Design the removable half of a clamp that holds a robot's arm actuator in its bracket. A fitter must be able to take it off with a hex key from outside.

Everything counts from the actuator's axis. The housing is 57 mm across, with four flats at 27.5 mm. The bracket's half-round saddle ends in a plane through the axis. In that plane it has four M3 threads, 63 mm apart across the housing and 14 mm along it; the screws are M3x12, class 12.9, at 1.2 N m. The cap may take 24 mm of the housing's length, as a second one often follows directly. Covers round the saddle leave a radius of 34.9 mm. On the cap's side, at the elbow, the forearm's cover swings past at 36.1 mm, and the screw heads must clear it too.

The actuator reacts with up to 45 N m about its axis and must neither turn nor creep as the arm reverses. Indoor use, with knocks from falls. The year's need is 800.

The cap must squeeze, not merely cover. I stop its faces 0.5 mm short of the saddle, so all the screw force reaches the housing. Each M3 at 1.2 N m pulls about 2 kN. Four give 8 kN, and at a friction of 0.15 that holds 0.15 × 2 × 8,000 × 0.0285 = 68 N m against 45.

A flat in the seat, 27.5 mm from the axis, meets one of the housing's flats. It sets the angle at assembly and blocks any turn if a screw loosens.

I mill it from 7075, because the space is tight. With a 34.5 mm outer radius the ring is only 6 to 7 mm thick, and each screw hole has about 1.3 mm of metal on either side at the split, and only 0.5 mm outside it under the head. That is the part's weak spot.

The heads sit on ears 7.5 mm above the split plane, in pockets open to the outside for the key. That leaves 4.5 mm of screw in the bracket. The heads' outer corners reach 35.8 mm from the axis, only 0.3 mm short of the forearm's cover, so they must sit right down on the ears.

The part in FreeCAD (millimetres):

```python
"""Small clamp cap. The actuator's axis is z, the saddle's plane is x = 0, and z = 0 is the middle of the cap's width."""

import FreeCAD as App
import Part
from FreeCAD import Vector

CLEAR = {2: 2.2, 2.5: 2.8, 3: 3.4, 4: 4.5, 5: 5.5, 6: 6.6}  # clearance holes
SINK = {2: 4.2, 2.5: 5.2, 3: 6.2, 4: 7.5, 5: 9.5}  # counterbores for ISO 4762 heads

seat_d = 57  # gripped by the clamp
flat = 27.5  # axis to its four flats; any of them keys it in the clamp cap
screw = 3  # output and clamp screws
clamp_r = 34.5
clamp_w = 24
clamp_span = 63
clamp_pitch = 14
clamp_ear = 7.5
CLAMP_GAP = 0.5  # stays open between saddle and cap
X = Vector(1, 0, 0)
FAR = 400  # deep enough to pass through any piece


def slot(y, z, width):
    """A counterbore around (y, z) that runs out through the cap's side."""
    w = width / 2
    inner = y - w if y > 0 else y + w
    low, high = Vector(clamp_ear, y, z - w), Vector(clamp_ear, y, z + w)
    arc = Part.Arc(low, Vector(clamp_ear, inner, z), high).toShape()
    sides = Part.makePolygon([high, Vector(clamp_ear, 2 * y, z + w), Vector(clamp_ear, 2 * y, z - w), low])
    return Part.Face(Part.Wire([arc] + sides.Edges)).extrude(X * clamp_r)


def clamp_cuts(blank):
    """Makes a clamp cap of a blank: the split, the seat with its flat, and four screws."""
    r, half = clamp_r, clamp_w / 2
    seat = Part.makeCylinder(seat_d / 2, clamp_w, Vector(0, 0, -half))
    seat = seat.common(Part.makeBox(r + flat, 2 * r, clamp_w, Vector(-r, -r, -half)))
    split = Part.makeBox(2 * r, 3 * r, clamp_w, Vector(CLAMP_GAP - 2 * r, -1.5 * r, -half))
    cap = blank.cut(seat).cut(split)
    for i in (-1, 1):
        for k in (-1, 1):
            y, z = i * clamp_span / 2, k * clamp_pitch / 2
            cap = cap.cut(slot(y, z, SINK[screw]))
            cap = cap.cut(Part.makeCylinder(CLEAR[screw] / 2, FAR, Vector(0, y, z), X))
    return cap.removeSplitter()


blank = Part.makeCylinder(clamp_r, clamp_w, Vector(0, 0, -clamp_w / 2))
blank = blank.makeChamfer(1, [e for e in blank.Edges if isinstance(e.Curve, Part.Circle)])

result = clamp_cuts(blank)
Part.show(result)
```
